The lock on one side of a hospital child cot has a lever that must return by itself once released. One spring per cot does this: 600 a year.

Datum: the lever's pivot; x along the cot, y up, depth outward. Seen from outside, +x is to the left.

- A sleeve on the pivot, 13 mm in diameter, runs from depth -2.4 to -20.4.
- A fixed 6 mm screw shank at (-1.9, 21.9) runs beside it to depth -22.6; a nut covers it as far as -9.4.
- The lever lies between depths 4.3 and 10.7. Its underside, at y = 1.2, can be pushed up at x = -15.
- The bracket plate, at depths -2.4 to 2.4, ends at x = -10 there.
- To open, the lever's handle, at -x, goes down by 32 degrees.

Torque on the lever: at least 0.3 N m shut, at most 1.2 N m open. Damp cleaning daily; greased at assembly.

With a sleeve on the pivot and a swing of 32 degrees, a torsion spring fits directly. Stainless 301 wire stands the damp without a coating.

Wire of 2.4 mm on a 17 mm mean diameter, with 4.9 coils, has a rate of about 1.2 N m per radian. Set 20 degrees tight, it gives 0.4 N m shut and 1.1 N m open, at a nominal bending stress of about 800 MPa.

The program draws the free shape, to which the spring is wound. Wound to its fitted shape, it would give no torque shut and miss the 0.3 N m. So the hook leg is turned back by 20 degrees, the hook stands at (-14.1, 5.2) instead of (-15, 0), and the coil is 17.2 mm in mean diameter. At assembly the hook is pressed down by these 20 degrees and slipped under the lever.

With the lever shut, the coil's inside is 14.6 mm. Opening winds it tighter, to about 14.3 mm, so it stays free of the 13 mm sleeve. The coils are pitched at 2.5 mm, just apart, and take up about 15 mm of the sleeve.

One leg, 24 mm long, runs straight from the coil and bears on the screw shank. The other, once fitted, leaves the coil toward (-15, 0), turns outward on a 4.8 mm radius and passes the bracket's edge to lie under the lever. The winding's hand follows from these two places.

CAD program (FreeCAD, mm):

```python
"""Far spring, drawn in its free shape; fitted with the lever shut, it is 20 degrees tighter.

The origin is the lever's pivot. The result's z points inward, so depth is -z; before the result is mirrored, z points outward.
"""

import FreeCAD as App
import Part
from FreeCAD import Vector
from math import acos, cos, degrees, radians, sin, sqrt

SCREW_D = 6
STOP_R = 22
STOP_ANGLE = 95
SPRING_WIRE = 2.4
COIL_R = 8.5  # fitted, with the lever shut
COIL_PITCH = 2.5
COILS = 5
PRELOAD = 20
SPRING_LEG, SPRING_OUT, HOOK_X, HOOK_R, HOOK_LENGTH = 24, -5, -15, 4.8, 10
COIL_FROM = STOP_ANGLE + degrees(acos((COIL_R + (SCREW_D + SPRING_WIRE) / 2) / STOP_R))  # this leg bears on the stop screw
COIL_TO = degrees(acos(COIL_R / HOOK_X)) + 360 * COILS  # this one is hooked under the lever's heel
HOOK_LEG = sqrt(HOOK_X ** 2 - COIL_R ** 2) - HOOK_R
FREE_TO = COIL_TO - PRELOAD  # the hook leg before it is pressed under the lever
FREE_R = COIL_R * (COIL_TO - COIL_FROM) / (FREE_TO - COIL_FROM)  # the same wire in slightly fewer coils, so they are wider


def spring_path():
    """From the fixed leg's tip round the coil to the tip of the hook."""
    height, up = COIL_PITCH * (FREE_TO - COIL_FROM) / 360, Vector(0, 0, 1)
    first, last = [Vector(-sin(radians(angle)), cos(radians(angle)), 0) for angle in (COIL_FROM, FREE_TO)]
    helix = Part.makeHelix(COIL_PITCH, height, FREE_R)
    helix.Placement = App.Placement(Vector(0, 0, SPRING_OUT - height), App.Rotation(up, COIL_FROM))
    coil = helix.Edges[0]
    start, end = coil.valueAt(coil.FirstParameter), coil.valueAt(coil.LastParameter)
    knee = end + last * (HOOK_LEG + HOOK_R)
    bend_from, bend_to = knee - last * HOOK_R, knee + up * HOOK_R
    bend_mid = knee + (up - last) * (HOOK_R * (1 - sqrt(0.5)))
    return Part.Wire([
        Part.LineSegment(start - first * SPRING_LEG, start).toShape(),
        coil,
        Part.LineSegment(end, bend_from).toShape(),
        Part.Arc(bend_from, bend_mid, bend_to).toShape(),
        Part.LineSegment(bend_to, bend_to + up * HOOK_LENGTH).toShape(),
    ])


def make_near_spring():
    """A torsion spring that the opening lever winds tighter."""
    path = spring_path()
    angle = radians(COIL_FROM)
    along = Vector(-sin(angle), cos(angle), 0)
    out = Vector(cos(angle), sin(angle), 0)
    tip = out * FREE_R - along * SPRING_LEG
    tip += Vector(0, 0, SPRING_OUT - COIL_PITCH * (FREE_TO - COIL_FROM) / 360)
    profile = Part.Wire([Part.Circle(tip, along, SPRING_WIRE / 2).toShape()])
    return path.makePipeShell([profile], True, False)


result = make_near_spring().mirror(Vector(0, 0, 0), Vector(0, 0, 1))
Part.show(result)
```
